- Drives a 3 mm round belt from a small brushless motor.
- Datum: motor's front face, on the shaft axis.
- Shaft: 5 mm in diameter, ending at 17 mm. A flat 2 mm off centre covers its last 10 mm.
- Belt: its centre must run at 5.25 mm height, in line with a pulley of 130 mm pitch diameter. Ratio: 5.2 : 1.
- Below: a bracket's top at 1.5 mm and the motor's 16 mm spigot at 2 mm. Screw heads reach up to 3.2 mm and begin 17 mm from the axis.
- Above: a moving plate at 22.5 mm.
- Duty: 0.06 N m, up to 1,560 rpm, for hours at a time.
- Yearly need: 1,500.

The ratio gives a pitch diameter of 130 / 5.2 = 25 mm. At 0.06 N m the belt's two runs then differ by 0.06 / 0.0125 = 4.8 N, an easy load for turned 6061-T6.

Belt height matters most, and the bore sets it without measuring. It is 5 mm for the first 14.5 mm, then 4.8 mm, so the shaft's end stops the pulley 2.5 mm above the motor. The groove, in the middle of a 5.5 mm rim, lands at 5.25 mm.

The 29 mm rim stays inside the motor's screw heads. A 16 mm hub rises 11 mm above it, to 3.5 mm below the moving plate. One M3 set screw in the hub bears on the flat, high enough for a key to pass over the rim.

The part in OpenSCAD (millimetres):

```openscad
// Motor pulley. z = 0 is its underside, 2.5 mm above the motor's front face.

$fn = 96;

CORD = 3;
GROOVE_R = 1.8;
PULLEY_T = 5.5;
SMALL_PITCH = 25;
PULLEY_RIM = 2;
HUB_D = 16;
HUB_H = 11;
SET_SCREW_Z = 10;
PULLEY_GAP = 2.5;
REAM_STOCK = 0.2;
SHAFT_D = 5;
SHAFT_L = 17;
eps = 0.01;

module sheave(pitch) {
    rotate_extrude()
        difference() {
            square([pitch / 2 + PULLEY_RIM, PULLEY_T]);
            translate([pitch / 2 - CORD / 2 + GROOVE_R, PULLEY_T / 2])
                hull() {
                    circle(r = GROOVE_R);
                    translate([2 * CORD, 0])
                        circle(r = GROOVE_R);
                }
        }
}

module pulley() {
    difference() {
        union() {
            sheave(SMALL_PITCH);
            cylinder(d = HUB_D, h = PULLEY_T + HUB_H);
        }
        translate([0, 0, -eps])
            cylinder(d = SHAFT_D - REAM_STOCK, h = PULLEY_T + HUB_H + 2 * eps);
        translate([0, 0, -eps])
            cylinder(d = SHAFT_D, h = SHAFT_L - PULLEY_GAP + eps);  // the shaft bottoms where the reaming ends
        translate([0, 0, SET_SCREW_Z])
            rotate([0, 90, 0])
                cylinder(d = 3, h = HUB_D);  // M3
    }
}

pulley();
```
